Owners look through this lid to see how full a pool robot's debris basket is, and open it 108° to empty it. From the hinge axis (y rearward, z up, mm), it turns on 4 mm pins in two 12 wide lugs at x ±60; it must press a 5 high foam seal, whose centre line is a 177 × 136 rectangle about y −106.5 and whose top lies at z −45.5, down by 1.5; it carries a 61 wide latch on a 2.5 pin at y −211.8, z −34; its edge follows a rim that rises in a curve from z −41.5 at y −219.5 through −32.5 at y −74.5 to −6.5 at y 75.5; and it clears a 72 outlet centred at y 6.5. A stop about 10 from the axis takes a 40 N push at the open lid's front edge, 210 away, in sun and chlorinated water, for 20,000 lids a year.

Clear and tough together point to polycarbonate, in a UV-stabilised grade because plain polycarbonate yellows and turns brittle in the sun, injection moulded with a 2.5 mm domed skin.

The hinge sets the hard case. 40 N × 210 mm over a 10 mm lever is 840 N, about 420 N a hinge. Two 4 mm ribs straddle each lug. If one of them takes it all, the 4 mm pin presses on it with 420 / (4 × 4) = 26 MPa. One rib's slot opens to the rear and the other's downward. Together they shut the pin in, and under the push it bears on the solid roof of both.

A rib frame reaches down from the dome and closes on the seal with an edge about 1.2 mm wide. The heel behind the hinge is eased so that it swings clear. At the front, a raised border forms the cheeks for the latch pin, with a seat for its spring. An oval pad with three ribs shows where to press, and a 3 mm hole lets air out of the basket.

The part in FreeCAD (millimetres):

```python
"""Lid. The origin lies on the floor under the robot, midway between its axles; the hinge axis is at y 74.5, z 236.5."""

import math
import FreeCAD as App
import Part
from FreeCAD import Vector

X, Y, Z = Vector(1, 0, 0), Vector(0, 1, 0), Vector(0, 0, 1)
SIDES = (-1, 1)
DRAFT, RIB_DRAFT = 1.0, 0.6
SKIN = 2.5
FLANK, REAR_END = (108.6, 6.0, 750.0), (141.0, 400.0, 40.0)
SHELL_PLAN, PLAN_Z = (FLANK, (-134.5, 400.0, 28.0), REAR_END), 200.0
RIM = [(-145.0, 195.0), (0.0, 204.0), (150.0, 230.0)]
DECK_Z = 184.0
CROWN_Y, CROWN_Z, CROWN_R, SHOULDER_R = 85.0, 246.0, 760.0, 15.0
HINGE_AT = Vector(0, 74.5, 236.5)
HINGE_X = 60.0
HINGE_W = 12.0
HINGE_PIN = 4.0
HINGE_RIB = 4.0
HINGE_EYE = 6.0
LID_END = 80.5
NOTCH_R = 38.5
VENT_Y = 30.0
VENT_D = 3.0
LATCH_AT = Vector(0, -137.3, 202.5)
LATCH_HALF = 30.5
LATCH_FRONT = -143.0
LATCH_PIN = 2.5
SPRING_Z = 209.0
SPRING_SEAT = -132.5
SPRING_D = 5.0
BASKET_Y = -32.0
BASKET_TOP = (86.5, 66.0)
BASKET_WALL = 2.0
SEAL_GROOVE, SEAL_HIGH, SEAL_SQUEEZE = 4.4, 5.0, 1.5
PUMP_Y = 81.0


def tan(degrees):
    return math.tan(math.radians(degrees))


def peg(d, at, way, long, draft=RIB_DRAFT):
    """A round boss, or the pin of a hole: d across at its root, narrowing along its way."""
    if draft:
        return Part.makeCone(d / 2, d / 2 - long * tan(draft), long, at, way)
    return Part.makeCylinder(d / 2, long, at, way)


def rectangle(x0, x1, y0, y1, z, r=0.0):
    """A level rectangular wire, its corners rounded by r."""
    corners = [Vector(x0, y0, z), Vector(x1, y0, z), Vector(x1, y1, z), Vector(x0, y1, z)]
    if not r:
        return Part.makePolygon(corners + corners[:1])
    edges = []
    for k in range(4):
        before, corner, after = corners[k - 1], corners[k], corners[(k + 1) % 4]
        back, on = (before - corner).normalize() * r, (after - corner).normalize() * r
        middle = corner + (back + on) * (1 - math.sqrt(0.5))
        edges.append(Part.Arc(corner + back, middle, corner + on).toShape())
        edges.append(Part.makeLine(corner + on, after - on))
    return Part.Wire(edges)


def block(x, y, z, way=Z, draft=RIB_DRAFT, r=0.0):
    """A rib, pad or pocket between the limits x, y and z: full size at its root, narrowing along its way, up or down."""
    (x0, x1), (y0, y1), (root, end) = sorted(x), sorted(y), sorted(z)
    if way.z < 0:
        root, end = end, root
    n = abs(end - root) * tan(draft)
    return Part.makeLoft([
        rectangle(x0, x1, y0, y1, root, r),
        rectangle(x0 + n, x1 - n, y0 + n, y1 - n, end, r - n if r else 0.0),
    ], True, True)


def slot(start, end, r, height):
    """A slot with round ends of radius r about start and end, extruded by the vector height."""
    way = (end - start).normalize() * r
    side = height.cross(way).normalize() * r
    outline = Part.Wire([
        Part.makeLine(start + side, end + side),
        Part.Arc(end + side, end + way, end - side).toShape(),
        Part.makeLine(end - side, start - side),
        Part.Arc(start - side, start - way, start + side).toShape(),
    ])
    return Part.Face(outline).extrude(height)


def about(middle, half):
    return middle - half, middle + half


def across(*runs, half=200.0):
    """A side profile in y and z, drawn right across the robot. A run given as a tuple is a smooth curve, as a list straight lines."""
    edges = []
    for run, following in zip(runs, runs[1:] + runs[:1]):
        points = [Vector(-half, y, z) for y, z in run]
        if isinstance(run, tuple):
            curve = Part.BSplineCurve()
            curve.interpolate(points)
            edges.append(curve.toShape())
        elif len(run) > 1:
            edges.extend(Part.makePolygon(points).Edges)
        edges.append(Part.makeLine(points[-1], Vector(-half, *following[0])))
    return Part.Face(Part.Wire(edges)).extrude(X * (2 * half))


def plan(shape, grow, z):
    """An outline of four large arcs and four corner arcs at height z, offset by grow."""
    (apex, apex_y, flank_r), front, rear = shape
    flank, halves = Vector(apex - flank_r, apex_y, 0), []
    for sign, (end_y, end_r, corner_r) in zip(SIDES, (front, rear)):
        end = Vector(0, end_y - sign * end_r, 0)
        a, b, d = flank_r - corner_r, end_r - corner_r, (end - flank).Length
        turn = App.Rotation(Z, sign * math.degrees(math.acos((a * a + d * d - b * b) / (2 * a * d))))
        corner = flank + turn.multVec((end - flank).normalize()) * a
        out_end, out_flank = (corner - end).normalize(), (corner - flank).normalize()
        outs = (out_end, (out_end + out_flank).normalize(), out_flank)
        halves.append([Vector(0, end_y + sign * grow, 0)] + [corner + out * (corner_r + grow) for out in outs])
    right = [*halves[0][1:], Vector(apex + grow, apex_y, 0), *halves[1][:0:-1]]
    points = [*right, halves[1][0], *(Vector(-p.x, p.y, 0) for p in right[::-1]), halves[0][0], right[0]]
    points = [Vector(p.x, p.y, z) for p in points]
    return Part.Wire([Part.Arc(*points[k:k + 3]).toShape() for k in range(0, 16, 2)])


def shell_wall(inset, z0, z1):
    """The shell's plan drawn from z0 to z1, narrowing as it goes."""
    return Part.makeLoft([plan(SHELL_PLAN, (PLAN_Z - z) * tan(DRAFT) - inset, z) for z in (z0, z1)], True, True)


def under_rim():
    """All that lies below the seam between the shell and its lid and cover."""
    return across(tuple(RIM), [(260, RIM[-1][1]), (260, 60), (-260, 60), (-260, RIM[0][1])])


def dome(inset):
    """The one crowned shape from which the lid and the rear cover are cut."""
    crown = Part.makeSphere(CROWN_R - inset)
    crown.Placement = App.Placement(Vector(0, CROWN_Y, CROWN_Z - CROWN_R), App.Rotation(Y, 90))
    part = shell_wall(inset + 0.3, 180, 260).common(crown).Solids[0]
    top = max(part.Faces, key=lambda f: f.CenterOfMass.z)
    return part.makeFillet(SHOULDER_R - inset, top.Edges)


def ahead_of(y, lean):
    """All that lies in front of a seam at y, which leans by its draft."""
    return across([(y - 56 * tan(lean), 180), (y + 34 * tan(lean), 270)], [(-260, 270), (-260, 180)])


def outlet_notch():
    return peg(2 * NOTCH_R + 0.8, Vector(0, PUMP_Y, 260), -Z, 60, 0)


def outlet_bead():
    """The raised ring that lid and cover carry round the outlet."""
    return peg(2 * NOTCH_R + 7, Vector(0, PUMP_Y, 240), Z, 10, 3).common(dome(-1.0)).cut(dome(1.2))


def seal_frame(grow):
    """A prism on the middle line of the basket's seal, offset by grow: its limits in x and y, and its corner radius."""
    middle = SEAL_GROOVE / 2 + grow
    return about(0, BASKET_TOP[0] + middle), about(BASKET_Y, BASKET_TOP[1] + middle), 3 + middle


def hinge_rib(x):
    """Runs from the sealing frame round the pin. When the open lid is pushed back, the pin bears on the solid roof of its slot."""
    front, foot = BASKET_Y + BASKET_TOP[1] + 2, HINGE_AT.z - HINGE_EYE
    rib = block(about(x, HINGE_RIB / 2 + 0.1), (front, LID_END - 0.1), (foot, 246), -Z)
    low = [e for e in rib.Edges if abs(e.CenterOfMass.z - foot) < 0.01]
    return rib.makeFillet(HINGE_EYE / 2, [max(low, key=lambda e: e.CenterOfMass.y)])


def hinge_slot(x, way):
    """Each pin lies in two slots, one open to the rear and one open downward, which together shut it in."""
    half = HINGE_RIB / 2 + 0.2
    start = HINGE_AT + X * (x - half)
    return slot(start, start + way * 12, (HINGE_PIN + 0.25) / 2, X * (2 * half))


def latch_well(cheek):
    """The raised border round the latch; its two ends are the cheeks for the latch's pin."""
    high = (195, 218.5)
    border = block(about(0, cheek + 3.4), (LATCH_FRONT - 12, -121), high, Z, RIB_DRAFT, 9)
    border = border.cut(block(about(0, cheek + 0.25), (LATCH_FRONT - 20, -123.4), high, -Z, RIB_DRAFT, 6.5))
    return border.common(block(about(0, 2 * cheek), (LATCH_FRONT, -100), high))


RIB_OFF = (HINGE_W + HINGE_RIB) / 2 + 0.3
HINGE_RIBS = [(s * (HINGE_X + t * RIB_OFF), Y if t < 0 else -Z) for s in SIDES for t in SIDES]
SEAL_TOP = DECK_Z + BASKET_WALL + SEAL_HIGH


def make_lid():
    (ox, oy, o_r), (ix, iy, i_r) = seal_frame(1.15), seal_frame(-0.6)
    rib_z, cheek = (SEAL_TOP - SEAL_SQUEEZE, 246), LATCH_HALF + 0.3

    ribs = block(ox, oy, rib_z, -Z, 0.55, o_r)  # closes on the basket's seal
    ribs = ribs.cut(block(ix, iy, rib_z, Z, 0.55, i_r))
    ribs = ribs.multiFuse(
        [hinge_rib(x).cut(hinge_slot(x, way)) for x, way in HINGE_RIBS]
        + [block(about(s * 53, 1.2), (-131, oy[0] + 1), (204, 230), -Z) for s in SIDES]
        + [block((s * 46, s * 56), about(-105.5, 0.9), (213, 230), -Z) for s in SIDES]
    ).removeSplitter()
    ribs = ribs.common(dome(1.2))

    # oval pad with three ribs, where the lid is pressed shut
    thumb = slot(Vector(-10.5, oy[0], 210), Vector(10.5, oy[0], 210), 10.5, Z * 25).common(dome(-0.5))
    ridge = dome(-1.0)
    thumb = thumb.multiFuse([
        block(about(0, half), about(oy[0] + y, 0.9), (210, 235), Z, 0, 0.8).common(ridge)
        for y, half in ((-5.5, 8), (0, 12.5), (5.5, 8))
    ]).removeSplitter()

    part = dome(0).fuse(thumb)
    part = part.fuse(latch_well(cheek))
    part = part.fuse(block(about(0, 4.8), (SPRING_SEAT - 1, -126), (195, SPRING_Z + 2.4), Z, 0))  # spring seat
    part = part.removeSplitter()
    part = part.cut(block(about(0, SPRING_D / 2 + 0.2), (SPRING_SEAT - 3, SPRING_SEAT), (SPRING_Z - 3, SPRING_Z + 3), Z, 0))
    part = part.cut(dome(SKIN))
    part = part.cut(under_rim())
    part = part.cut(across([(LID_END - 14, 200), (LID_END - 14, 214.3), (LID_END + 3, 218.6)], [(LID_END + 3, 200)]))  # the heel is eased, to swing clear
    part = part.fuse(outlet_bead().common(ahead_of(LID_END - 1.8, -DRAFT))).removeSplitter()
    part = part.cut(outlet_notch())
    part = part.common(ahead_of(LID_END, -DRAFT))
    for s in SIDES:
        part = part.cut(block(about(s * HINGE_X, HINGE_W / 2 + 0.25), (HINGE_AT.y - 0.5, LID_END + 2), (HINGE_AT.z, 250), Z, 0))
    part = part.cut(peg(VENT_D, Vector(0, VENT_Y, HINGE_AT.z), Z, 12, 0))  # lets the air out of the basket
    part = part.fuse(ribs).removeSplitter()
    return part.cut(peg(LATCH_PIN - 0.01, LATCH_AT - X * 40, X, 80, 0))


result = make_lid()
Part.show(result)
```
